Where a motor's four power leads pass its aluminium wall, water must stay out and the metal's edge must not cut the insulation. Design the part that sees to both.

Heights count from the outer seat, positive outward. The wall below it has a round-ended slot of 11.5 x 3.7. It is round inside, so it is about 3.8 thick in the middle of the slot and 4.4 at the slot's ends; behind it 3 mm are free. On the seat sits a plastic holder with a round-ended pocket of 12.3 x 5.7, 3.0 deep, which is screwed down onto your part. The leads are 2.0 in diameter and lie in one row at 2.6 pitch; they are threaded through before the holder goes on. Expect splashing water, some oil, a warm wall, and now and then a tug on the leads. The motor is built 30,000 times a year, with one such outlet.

Sealing round four leads at once calls for soft rubber that is squeezed from outside. NBR stands oil and warmth. It is compression moulded, with the parting on the head, above the neck, so flash stays off the neck that seals the slot.

The head is 12 x 5.4 mm and slips into the pocket with 0.15 mm a side. It is 3.6 mm high for a pocket of 3.0. With the leads in place its rubber has about 9 % more volume than the pocket, so it presses on the leads, and that grips and seals them.

Below the seat a neck of 11.7 x 3.9 mm lines the slot; it is 4.8 mm long. The wall is 3.8 mm thick in the middle of the slot but 4.4 mm at its ends, so a neck of 3.8 mm would leave the last 0.6 mm and the inner edge bare beside the two outer leads. At 4.8 mm the neck stands 0.4 mm past that edge, and in the middle it takes 1.0 of the 3 mm that are free behind the wall. It is 0.1 mm a side larger than the slot, so it stays in while the leads are threaded. In the slot it leaves 0.85 mm of rubber between lead and metal.

The holes are 2.0 mm, size for size with the leads, with 0.6 mm of rubber between neighbours.

CAD program (OpenSCAD, mm):

```openscad
// Power bush.

$fn = 96;

bush = [12, 5.4];
lead = 2;
leads = 4;
pitch = 2.6;
neck = 4.8;  // the neck passes the wall's inner edge, 4.4 deep at the slot's ends
bush_h = 3.6;
neck_wall = 0.85;
neck_squeeze = 0.1;
eps = 0.01;

// Length and width of the slot that a bush's neck lines.
neck_width = lead + 2 * neck_wall;
neck_way = [neck_width + (leads - 1) * pitch, neck_width];

// A slot with round ends, or a circle.
module oblong(length, width) {
    hull()
        for (side = [-1, 1])
            translate([side * (length - width) / 2, 0])
                circle(d = width);
}

module lead_places() {
    for (k = [0 : leads - 1])
        translate([(k - (leads - 1) / 2) * pitch, 0, 0])
            children();
}

difference() {
    union() {
        linear_extrude(bush_h)
            oblong(bush[0], bush[1]);
        translate([0, 0, -neck])
            linear_extrude(neck + eps)
                oblong(neck_way[0] + 2 * neck_squeeze, neck_way[1] + 2 * neck_squeeze);
    }
    lead_places()
        translate([0, 0, -neck - eps])
            cylinder(d = lead, h = neck + bush_h + 2 * eps);
}
```
